Design the link that carries a syringe's plunger on the pump's moving carriage; 1,500 are needed a year. The datum is an M3 thread, 6 mm deep, in the floor of a vertical groove in the carriage, 9.5 mm wide and 1 mm deep. The carriage ends 5.7 mm below the thread. The plunger's button is 6 mm thick, centred 20.5 mm in front of the groove floor and 10.7 mm below the thread, and needs 0.2 mm of float on each side. A removable thumbscrew passes through it, with a 4.98 mm pin, 10.4 mm long, followed by 8 mm of M4. The link runs through a plate slot 10.4 mm wide, which leaves 6.8 mm above the thread and 17.7 mm below it at the ends of travel. The plunger presses it down with 117 N, or 290 N in a stall.

The button lies below the carriage's lower edge, so the arm is an L: a leg up the groove and a limb forward to the button. It is milled from 6061, 9.4 mm wide to fit the groove and leave 0.5 mm each side in the slot.

The leg is 7 mm thick. Where it leaves the carriage it bends in a stall under 290 × 17 = 4,930 N mm, or 64 MPa. The inner corner has a 3.4 mm radius. One M3 screw in a counterbore holds the leg. The load prises about the carriage's lower edge and pulls the screw with 290 × 20.5 / 5.7 = 1,040 N, so it needs a high-strength screw, well tightened.

In the nose, a 5.03 mm seat 4 mm deep takes the thumbscrew's pin, so the M4 thread behind it is spared the bending.

The model, in FreeCAD:

```python
"""Arm.

y runs back to the groove's floor at y = 7.5; z = 0 is the thumbscrew's axis, 10.7 below the M3 thread.
PIN_Z, ARM_TOP and ARM_SCREW_Z are heights above the pump's underside.
"""

import math

import FreeCAD as App
import Part
from FreeCAD import Vector

UNF, UNC = 6.35, 2.845  # 1/4-28 UNF; 4-40 UNC
PITCH = {2: 0.4, 2.5: 0.45, 3: 0.5, 4: 0.7, UNF: 0.907, UNC: 0.635}
CLEAR = {2: 2.2, 2.5: 2.7, 3: 3.2}
RUN_OUT = 1  # drilled below the thread of a blind hole
CBORE = 6  # for an M3 cap screw
CARRIAGE_Y = (6.5, 20.5)
GROOVE_DEPTH = 1
SYRINGE_Y, PIN_Z = -13, 39.5
ARM_W, ARM_H, ARM_LEG_Y, ARM_TOP, ARM_R, ARM_CHAMFER = 9.4, 8, 0.5, 54.5, 3.4, 1
ARM_BACK = CARRIAGE_Y[0] + GROOVE_DEPTH
ARM_SCREW_Z = 50.2
ARM_SCREW_Y = 4
BUTTON_T = 6
BUTTON_HOLE = 5
FLOAT = 0.2
ARM_NOSE = SYRINGE_Y + BUTTON_T / 2 + FLOAT
THUMB_SEAT = 4
THUMB_M = 4
THUMB_THREAD = 8
THUMB_PIN = BUTTON_HOLE - 0.02
THUMB_SEAT_D, THUMB_TAP = THUMB_PIN + 0.05, THUMB_SEAT + THUMB_THREAD + 1.2


def tapped(d, depth, point, direction):
    """A blind thread from point, to be cut."""
    thread = Part.makeCylinder(d / 2, depth, point, direction)
    drill = Part.makeCylinder((d - PITCH[d]) / 2, depth + RUN_OUT, point, direction)
    return thread.fuse(drill)


def arm_outline():
    """In y and z, about the thumbscrew's height."""
    h, top = ARM_H / 2, ARM_TOP - PIN_Z
    x = -ARM_W / 2
    leg_end = Vector(x, ARM_LEG_Y, h + ARM_R)
    nose_end = Vector(x, ARM_LEG_Y - ARM_R, h)
    lines = Part.makePolygon([
        leg_end,
        Vector(x, ARM_LEG_Y, top),
        Vector(x, ARM_BACK, top),
        Vector(x, ARM_BACK, -h),
        Vector(x, ARM_NOSE, -h),
        Vector(x, ARM_NOSE, h),
        nose_end,
    ])
    k = ARM_R * (1 - math.sqrt(0.5))
    arc = Part.Arc(nose_end, Vector(x, ARM_LEG_Y - k, h + k), leg_end).toShape()
    return Part.Face(Part.Wire(lines.Edges + [arc]))


arm = arm_outline().extrude(Vector(ARM_W, 0, 0))
nose_edges = [
    e for e in arm.Edges
    if abs(e.CenterOfMass.y - ARM_NOSE) < 1e-4 and abs(e.CenterOfMass.z) < 1e-4
]
arm = arm.makeChamfer(ARM_CHAMFER, nose_edges)

back = Vector(0, 1, 0)
screw = Vector(0, ARM_LEG_Y, ARM_SCREW_Z - PIN_Z)
nose = Vector(0, ARM_NOSE, 0)
arm = arm.cut(Part.makeCylinder(CBORE / 2, ARM_SCREW_Y - ARM_LEG_Y, screw, back))
arm = arm.cut(Part.makeCylinder(CLEAR[3] / 2, ARM_BACK, screw, back))
arm = arm.cut(Part.makeCylinder(THUMB_SEAT_D / 2, THUMB_SEAT, nose, back))
arm = arm.cut(tapped(THUMB_M, THUMB_TAP, nose, back))

result = arm.removeSplitter()
Part.show(result)
```
